Behind the optical chamber of a test cell there is an opening 630 mm wide and 512 mm high, framed by two posts and two rails. It has to be closed against oily dust and daylight. All four frame members have a slot 8.2 mm wide and 12.2 mm deep along the middle of the face that looks into the opening. The shop stocks a rubber U-strip for these slots: 2.1 mm thick on each side once it is squeezed between a board and the slot, 1 mm at its base, with lips that stand 1.5 mm into the opening. The closure goes in sideways while one post is still off. It carries nothing but a knock or a leaning hand. Two a year.

A slot of 8.2 mm less two squeezed strip walls of 2.1 mm leaves 4 mm, so the board is 4 mm thick. Compact phenolic laminate is stiff at that thickness, doesn't mind oil and needs no finish. It is routed from sheet, which costs no tooling for two boards a year.

The board is 644 x 526 mm, so it enters each slot by 7 mm. With the strip's 1 mm base that makes 8 of the 12.2 mm depth, and the remaining 4.2 mm takes up errors in saw lengths.

The four corners are cut off by 15 mm at 45 degrees. The cut just reaches into the opening, by 1 mm along each edge, and the strip's 1.5 mm lips cover it. There are no holes: the squeezed rubber holds the board.

CAD program (FreeCAD, mm):

```python
"""Rear lower panel."""

import FreeCAD as App
import Part
from FreeCAD import Vector

P = 40
HALF = P / 2
RACK_BAY, CHAMBER = 450, 630  # clear widths
BASE = 128  # castor height
X_LEFT = HALF
X_CENTRE = X_LEFT + RACK_BAY + P
X_RIGHT = X_CENTRE + CHAMBER + P
Z_BOTTOM = BASE + HALF
Z_REAR = 700
PANEL_T, PANEL_IN, PANEL_CORNER = 4, 7, 15  # thickness, depth in the slots, corners cut off for the posts


def between(a, b):
    return a + HALF, b - HALF


CHAMBER_X = between(X_CENTRE, X_RIGHT)
FIELD = CHAMBER_X, between(Z_BOTTOM, Z_REAR)  # the clear opening that the panel fills, across and up

wide, high = [high - low for low, high in FIELD]
x = wide / 2 + PANEL_IN
y = high / 2 + PANEL_IN
c = PANEL_CORNER
z = -PANEL_T / 2

outline = Part.makePolygon([
    Vector(-x + c, -y, z),
    Vector(x - c, -y, z),
    Vector(x, -y + c, z),
    Vector(x, y - c, z),
    Vector(x - c, y, z),
    Vector(-x + c, y, z),
    Vector(-x, y - c, z),
    Vector(-x, -y + c, z),
    Vector(-x + c, -y, z),
])
board = Part.Face(outline).extrude(Vector(0, 0, PANEL_T))

result = board
Part.show(result)
```
